This is the face of the operating panel on an outdoor robot, used by people in work gloves. It lies on a sloping plastic skin 3 mm thick, where a flat area 300 mm wide and 95 mm high is free. It has to carry an emergency stop with a 22 mm bush and a 40 mm mushroom head, a standby button with a 16 mm bush and a 19 mm rim, and five buttons with 12 mm bushes and 15 mm rims: start, and four for driving by hand. Each has a nut behind the skin. The stop must be found at once and not be confused with the rest, and a thump on it must not dent the skin. Sun, rain and herbicide reach the panel. 25 are needed a year.

A thump on the stop button should spread over the soft skin, so the panel is a metal plate: 1.9 mm 5052 sheet, laser cut and powder coated white. The red head would stand out against white alone, but an emergency stop needs a yellow ground (ISO 13850). So the plate gets a second powder coat, a yellow ring 50 mm across, centred on the stop: it shows 5 mm beyond the head all round and ends 1 mm short of the standby button's rim. The stop's hole is plugged for this coat, as two coats in it could bind the bush.

The outline is a slot, 146 × 60 mm, with no corners to catch a sleeve. The stop sits alone at one end, 42 mm from the middle. The four driving buttons form a cross round the start button at the other end, at 20 mm pitch, so each points the way it drives and 5 mm stays free between rims. The standby button lies between the groups, set 16 mm low, with 6 mm to the stop's head.

The holes are 22.3, 16.2 and 12.2 mm, close to the bushes, so the plate places the switches and the skin's holes can be looser. The switches' own nuts clamp the plate, which needs no other screws.

The model, in build123d:

```python
"""Control plate."""

from collections import namedtuple
from build123d import *

THIN = 1.9
PITCH = {3: 0.5, 4: 0.7, 5: 0.8, 6: 1, 8: 1.25, 10: 1.5}
COUNTERSINK = 13.44  # ISO 10642 M6
Z = Vector(0, 0, 1)
CONTROL_L = 146
CONTROL_W = 60
STOP_AT, STOP_HOLE = (-42, 0), 22.3  # on the white coat, a yellow ring 50 across is centred here
KEYPAD_X, KEYPAD_PITCH, BUTTON_HOLE = 38, 20, 12.2
BUTTONS_AT = [(KEYPAD_X + u * KEYPAD_PITCH, v * KEYPAD_PITCH) for u, v in ((0, 0), (-1, 0), (0, -1), (1, 0), (0, 1))]  # start, and four to drive it by hand
STANDBY_AT, STANDBY_HOLE = (-10, -16), 16.2
Bore = namedtuple("Bore", "at along d depth kind pitch sink", defaults=("plain", None, COUNTERSINK))  # kind: plain, reamed, sunk, tapped (through) or blind (tapped)


def drill(bores):
    holes, ends = [], []
    for b in bores:
        mouth = Plane(origin=b.at, z_dir=b.along)
        holes.append(Solid.make_cylinder(b.d / 2, b.depth + 0.5, mouth.offset(-0.5)))
        if b.kind == "blind":  # the tap drill goes three pitches deeper
            ends.append(Solid.make_cylinder((b.d - PITCH[b.d]) / 2, b.depth + 3 * PITCH[b.d], mouth))
        if b.kind == "sunk":
            ends.append(Solid.make_cone(b.sink / 2, 0, b.sink / 2, mouth))
    for cuts in filter(None, (holes, ends)):
        add(cuts, mode=Mode.SUBTRACT)


CONTROL_HOLES = [(*STOP_AT, STOP_HOLE), (*STANDBY_AT, STANDBY_HOLE), *[(*p, BUTTON_HOLE) for p in BUTTONS_AT]]

with BuildPart() as plate:
    with BuildSketch():
        SlotOverall(CONTROL_L, CONTROL_W)
    extrude(amount=THIN)
    drill([Bore((x, y, 0), Z, d, THIN) for x, y, d in CONTROL_HOLES])

result = plate.part
```
